Vacuum and blow-off air must get from a gripper's valve block to nine hoses, in two separate circuits. Design the distributor; 1000 a year.

It lies on the front of a back plate that runs from z = -112 to 220 mm, with z = 0 and x = 0 on the tool's axis. Side cheeks have their inner faces at x = ±54. Two M4 x 16 screws come through the 8 mm plate at x = 0, z = -85 and 100. Air enters from behind at x = -6, z = 160 (left) and x = 6, z = 176 (right), where the plate has 9 mm holes. In each lies a rubber sleeve, 8 mm outside, 4 mm inside and 9.3 mm long, which is squeezed between valve block and distributor and seals on both.

The hoses leave forward by M5 push-in fittings, 8 mm across flats, as level as possible with their stems:
- left: z = 210, 133, 113, -20, -36
- right: z = 192, 121, -18, -96

Pressure swings between vacuum and 6 bar. Keep it light, since it counts as payload.

Both circuits run the whole height, so each gets a long gallery. Drilling 5 mm holes 330 mm deep would be slow and prone to wander. An extruded 6063-T6 profile, 24 x 16 mm, brings both with it, and only needs sawing, cross-drilling and tapping.

The galleries lie at x = ±6, under the air openings, and 8 mm deep. Between them 7 mm of metal remain, so the M4 threads on the centre line keep 1.5 mm to each side. The screws reach 8 mm into threads of 9.5 mm.

At 5 mm the galleries are already the drill size for M6, so short set screws can plug all four ends, with thread locker to seal their threads. Those threads are 8 mm long. The top left port therefore moves down from z = 210 to 203, clear of its plug, and the hose makes up the difference. The other eight ports are level with their stems.

The model, in CadQuery:

```python
"""Vacuum rail. An extrusion with a gallery for each side of the gripper.
The gripper's z lies along y here; the rail's back is at z = 0, and its front, with the hose ports, at z = -16."""

import cadquery as cq

PITCH = {3: 0.5, 4: 0.7, 5: 0.8, 6: 1, 8: 1.25, 10: 1.5, 20: 1.5}
FRAME_Z = (-112, 220)
HOLDER_Z, CUP_Z = (210, 133, 113, -20, -36), (192, 121, -18, -96)
VALVE_Z = 170
RAIL_WIDTH, RAIL_HEIGHT, RAIL_SCREWS, RAIL_THREAD = 24, 16, (-85, 100), 9.5
GALLERY_X, GALLERY_DEPTH, PLUG_M, PORT_THREAD, PLUG_THREAD, AIR_WAY_D = 6, 8, 6, 7.9, 8, 4


def tap_drill(m):
    return round(m - PITCH[m] + 0.01, 1)


def drill_depth(m, thread):
    return thread + 2 * PITCH[m]


def drill(body, plane, points, d, depth):
    """Holes that go down from a plane."""
    return body.copyWorkplane(cq.Workplane(plane)).pushPoints(points).hole(d, depth)


def tap(body, plane, points, m, thread):
    body = drill(body, plane, points, tap_drill(m), drill_depth(m, thread))
    return drill(body, plane, points, m, thread)


RAIL_Z = (FRAME_Z[0] + 1, FRAME_Z[1] - 1)
STEMS = [(-1, z) for z in HOLDER_Z] + [(1, z) for z in CUP_Z]
RAIL_HOLES = [(0, z) for z in RAIL_SCREWS]
AIR_WAYS = [(-GALLERY_X, VALVE_Z - 10), (GALLERY_X, VALVE_Z + 6)]  # one vacuum circuit for each side


def gallery_ends():
    return [
        cq.Plane(origin=(x, z, -GALLERY_DEPTH), xDir=(1, 0, 0), normal=(0, side, 0))
        for x, _ in AIR_WAYS
        for z, side in zip(RAIL_Z, (-1, 1))
    ]


def port_height(z):
    """Level with its stem, but clear of the gallery's plug."""
    return min(z, RAIL_Z[1] - 2 * PLUG_THREAD)


def rail_ports():
    return [
        cq.Plane(origin=(side * GALLERY_X, port_height(z), -RAIL_HEIGHT), xDir=(1, 0, 0), normal=(0, 0, -1))
        for side, z in STEMS
    ]


rail = (
    cq.Workplane("XY")
    .center(0, sum(RAIL_Z) / 2)
    .rect(RAIL_WIDTH, RAIL_Z[1] - RAIL_Z[0])
    .extrude(-RAIL_HEIGHT)
)

# galleries from end to end, threaded for a plug at each end
rail = drill(
    rail,
    cq.Plane(origin=(0, RAIL_Z[0], 0), xDir=(1, 0, 0), normal=(0, -1, 0)),
    [(x, -GALLERY_DEPTH) for x, _ in AIR_WAYS],
    tap_drill(PLUG_M),
    RAIL_Z[1] - RAIL_Z[0],
)
for mouth in gallery_ends():
    rail = drill(rail, mouth, [(0, 0)], PLUG_M, PLUG_THREAD)

for mouth in rail_ports():
    rail = tap(rail, mouth, [(0, 0)], 5, PORT_THREAD)

rail = tap(rail, "XY", RAIL_HOLES, 4, RAIL_THREAD)
rail = drill(rail, "XY", AIR_WAYS, AIR_WAY_D, GALLERY_DEPTH)

result = rail
```
